Attendants keep losing the pool robot's remote control, so the caddy needs a place for it: 3,000 a year, one on each caddy.

The remote is 52 mm wide, 20 mm thick and 118 mm tall, and weighs 110 g. Its buttons begin 66 mm above its lower end and should stay usable while it is parked. It must lift out with one wet hand and not fall out when the caddy is tilted back or bumps over a sill. The holder goes on an upright tube, 30 mm in diameter, which has two pilot holes for 4.2 mm tapping screws, one 24 mm above the other, on the side where the holder sits. Expect splashes, chlorine and sun.

An open-topped pocket holds the remote by its lower half. With a 3 mm floor and 60 mm of height, it stops about 9 mm below the buttons. The inside is 55 × 22 mm at the mouth and narrows slightly downward, so the remote drops in easily and stands steady.

The material is ASA, for the sun, moulded with 2.5 mm walls. A hollow neck 20 mm wide joins the pocket to the tube, and the two screws sit at its end, at heights 26 and 50.

They have to be driven from the front, through the pocket. A slot 18 mm wide in the front wall, open from 14 mm up to the rim, lets the screwdriver reach both. A slide in the mould forms the screw seats.

With a closed floor, up to 11 mm of splashed water could stand in the pocket below the slot, with the remote's lower end in it. So the floor has an 8 mm drain hole under the hollow neck, on its middle line and 26 mm from the tube's axis. The remote doesn't cover it there, and the hole lies along the mould's opening, so it needs no further slide.

CAD program (CadQuery, mm):

```python
"""Holster."""

import math
import cadquery as cq

WALL, DRAFT, SLIGHT = 3, 1, 0.6
POST_D = 30


def slope(degrees):
    return math.tan(math.radians(degrees))


HOLSTER_SCREWS = (26, 50)
HOLSTER_H = 60


def outline(z, inset=0):
    """The holster's outline at height z: a neck and a pocket with round corners. inset moves all sides inward."""
    back, neck = POST_D / 2 + inset, 10 - inset
    x0, x1, y = 31 + inset, 58 - inset, 30 - inset
    return (
        cq.Workplane("XY", origin=(0, 0, z))
        .moveTo(back, -neck)
        .lineTo(x0, -neck)
        .lineTo(x0, -24)
        .tangentArcPoint((37, -y), relative=False)
        .lineTo(52, -y)
        .tangentArcPoint((x1, -24), relative=False)
        .lineTo(x1, 24)
        .tangentArcPoint((52, y), relative=False)
        .lineTo(37, y)
        .tangentArcPoint((x0, 24), relative=False)
        .lineTo(x0, neck)
        .lineTo(back, neck)
        .close()
        .val()
    )


def prism(start, end, inset=0):
    """The outline drawn from start to end; it narrows toward end by the draft."""
    wires = [outline(z, inset + abs(z - start) * slope(SLIGHT)) for z in (start, end)]
    return cq.Workplane(obj=cq.Solid.makeLoft(wires, True))


def make_holster():
    """x counts from the axis of the caddy's tube."""
    screws = [(0, z) for z in HOLSTER_SCREWS]
    front = (
        cq.Workplane("XY", origin=(56, 0, HOLSTER_H + 1))
        .rect(12, 18)
        .extrude(14 - (HOLSTER_H + 1), taper=DRAFT)
    )
    # drain, under the neck, where the remote doesn't cover it
    drain = cq.Workplane("XY", origin=(26, 0, WALL + 1)).circle(4).extrude(-(WALL + 2), taper=DRAFT)
    bosses = cq.Workplane("YZ", origin=(POST_D / 2, 0, 0)).pushPoints(screws).circle(5).extrude(17 - POST_D / 2)
    holes = cq.Workplane("YZ", origin=(10, 0, 0)).pushPoints(screws).circle(4.5 / 2).extrude(10)
    return (
        prism(HOLSTER_H, 0)
        .cut(prism(HOLSTER_H + 1, WALL, 2.5))
        .cut(front)
        .cut(drain)
        .union(bosses)
        .cut(holes)
    )


result = make_holster()
```
